- This rod joins a hydraulic piston to the crosshead that works a die clamp's toggle.
- Datum: the piston's rod-side face. The crosshead's near face is 475.6 from it.
- Piston: 63 bore, 40 long. It has a pilot bore of 26, 12 deep, and behind that a thread M24×2. Oil must not leak through this joint.
- Crosshead: 56 thick, with a 24.5 hole and an M24 nut on its far side. It runs on its own guides.
- Between them the rod slides through a bush, seal and wiper for 36 mm.
- Force: 40.5 kN pushing, 27.3 kN pulling. Travel 227.5 at up to 175 mm/s, once each way per shot.
- Oil at 13 MPa inside, foundry dust outside.
- Needed: 120 a year.

The push is the larger force, so I check buckling first. At 36 mm over 476 mm the rod is stocky enough to yield before it buckles, at roughly 300 kN, against 40.5 kN. The pull is worst in the core of the M24 thread at the crosshead: 27.3 kN over 324 mm² is 84 MPa. C45 carries that easily.

The rod is turned, ground under size, hard chromed and finished to 35.94 over the chrome, because seal and wiper run on it at every shot. Chamfers of 2 mm at both shoulders lead it through the seal.

At the piston end an 11 mm pilot centres it, so the thread needn't. An O-ring groove in the pilot stops oil from creeping through. At the other end a 24 mm shank, 81 long, passes the crosshead and leaves 25 for the nut. Two flats, 32 across, hold the rod while the nut is tightened.

CAD program (CadQuery, mm):

```python
"""Clamp piston rod."""

import math
import cadquery as cq


def sin(a):
    return math.sin(math.radians(a))


def cos(a):
    return math.cos(math.radians(a))


PLAY = 0.06  # of running fits, off the shaft
FINE = 2  # pitch of the piston rods' threads
CORD_DEEP = 2
CORD_W = 3.4
MOVING_T = 150
REAR_T = 130
DIE_T = 300  # the die that is fitted
REAR_LINK, FRONT_LINK, DRIVE_LINK, DRIVE_ARM, DRIVE_ANGLE = 150, 270, 70, 115, 20
REAR_PIVOT, FRONT_PIVOT, CROSS_PIVOT, REAR_LUG, FRONT_LUG = 215, 185, 100, 215, 200
CROSS_T = 56
LOCKED = math.degrees(math.asin((REAR_PIVOT - FRONT_PIVOT) / (REAR_LINK + FRONT_LINK)))
PIN_C = cq.Vector(0, FRONT_PIVOT, -DIE_T - MOVING_T - FRONT_LUG)
PIN_B = PIN_C + cq.Vector(0, sin(LOCKED), -cos(LOCKED)) * FRONT_LINK
PIN_A = PIN_B + cq.Vector(0, sin(LOCKED), -cos(LOCKED)) * REAR_LINK
PIN_D_AT = PIN_A + cq.Vector(0, -sin(LOCKED + DRIVE_ANGLE), cos(LOCKED + DRIVE_ANGLE)) * DRIVE_ARM
PIN_E = cq.Vector(0, CROSS_PIVOT, PIN_D_AT.z - math.sqrt(DRIVE_LINK**2 - (PIN_D_AT.y - CROSS_PIVOT) ** 2))
ROD_D = 36
ROD_THREAD = 24
PISTON_L = 40
SPIGOT = 10
CLAMP_HEAD = 60
LEAD_IN = 2
PILOT_L = 12
CLAMP_ROD_L = PIN_E.z - CROSS_T / 2 - (PIN_A.z - REAR_LUG - REAR_T - CLAMP_HEAD - SPIGOT)

long = CLAMP_ROD_L
tip = 2 - PISTON_L
top = long + CROSS_T + 25
pilot_z = 1 - PILOT_L
relief_z = pilot_z - 2 * FINE

thread_r = ROD_THREAD / 2
relief_r = (ROD_THREAD - 1.5 * FINE) / 2
pilot_r = (ROD_THREAD + 2 - PLAY) / 2
rod_r = (ROD_D - PLAY) / 2

# Half section of (radius, z), tip first
rod = (
    cq.Workplane("XZ")
    .polyline(
        [
            (0, tip),
            (thread_r - LEAD_IN, tip),
            (thread_r, tip + LEAD_IN),
            (thread_r, relief_z),
            (relief_r, relief_z),
            (relief_r, pilot_z),
            (pilot_r, pilot_z),
            (pilot_r, 0),
            (rod_r - LEAD_IN, 0),
            (rod_r, LEAD_IN),
            (rod_r, long - LEAD_IN),
            (rod_r - LEAD_IN, long),
            (thread_r, long),
            (thread_r, top - LEAD_IN),
            (thread_r - LEAD_IN, top),
            (0, top),
        ]
    )
    .close()
    .revolve(360, (0, 0, 0), (0, 1, 0))
)

# For the O-ring that seals the spigot in its bore
bore = ROD_THREAD + 2
ring_groove = (
    cq.Workplane("XY", origin=(0, 0, -PILOT_L / 2 - CORD_W / 2))
    .circle(bore / 2)
    .circle(bore / 2 - CORD_DEEP)
    .extrude(CORD_W)
)

across = 32
spanner_flats = (
    cq.Workplane("XY", origin=(0, 0, long - 13))
    .pushPoints([(-0.75 * across, 0), (0.75 * across, 0)])
    .rect(across / 2, 2 * across)
    .extrude(13)
)

result = rod.cut(ring_groove).cut(spanner_flats)
```
